On the head of a balancing arm, two air cylinders pull upward on a cross boss of 46 mm diameter with up to 17.5 kN together, and this upright rib must carry that pull into a 219 mm tube and the 20 mm plate on which both stand. Taking the tube's axis and the plate's top as datum, the boss's axis lies 400 mm out and 67 mm up and passes square through the rib, the plate ends at 435 mm, and above 105 mm the cylinders' square feet leave only 24 mm between them. Sixty a year are welded in; the hall is dry.

A flat plate on edge is the direct path from boss to tube, and one laser cut in 15 mm S355 makes it. Between the cylinders' feet it leaves 4.5 mm each side.

The rib is 120 mm high at the tube and slopes from 300 mm out down to 105 mm at its nose. The pull acts 290 mm from the tube's face, which makes 5.1 kNm. If the rib took all of it at its 100 mm joint to the tube, it would see 203 MPa; the plate under it shares the load.

The boss's hole is 46.4 mm, to slip on before welding, with about 19 mm of metal above it, where the pull goes. The lower inner corner is cut away, from 20 mm up the tube to 45 mm out along the plate, so that the rib clears the weld between tube and plate.

CAD program (CadQuery, mm):

```python
"""Shelf rib."""

import cadquery as cq

WELD_FIT = 0.4
COLUMN_D = 219
SLEW_Z = 417
SLEW_DISC_T = 20
HEAD_SEAT_DEEP = 2
HEAD_PLATE_T = 20
SHELF_END = 435
RIB_T, RIB_HIGH, RIB_NOSE, RIB_SLOPE_AT = 15, 120, 105, 300
FOOT_X = 400
FOOT_Z = 522
FOOT_BOSS_D = 46
HEAD_Z = SLEW_Z + SLEW_DISC_T - HEAD_SEAT_DEEP + HEAD_PLATE_T  # top of the head plate


def holes(outline, places, d):
    """Round holes through the sketch in hand."""
    return outline.pushPoints(places).circle(d / 2)


root = COLUMN_D / 2
outline = (
    cq.Workplane("XY")
    .polyline([
        (root + 45, 0),
        (SHELF_END, 0),
        (SHELF_END, RIB_NOSE),
        (RIB_SLOPE_AT, RIB_HIGH),
        (root, RIB_HIGH),
        (root, 20),
    ])
    .close()
)
rib = holes(outline, [(FOOT_X, FOOT_Z - HEAD_Z)], FOOT_BOSS_D + WELD_FIT).extrude(RIB_T)

result = rib
```
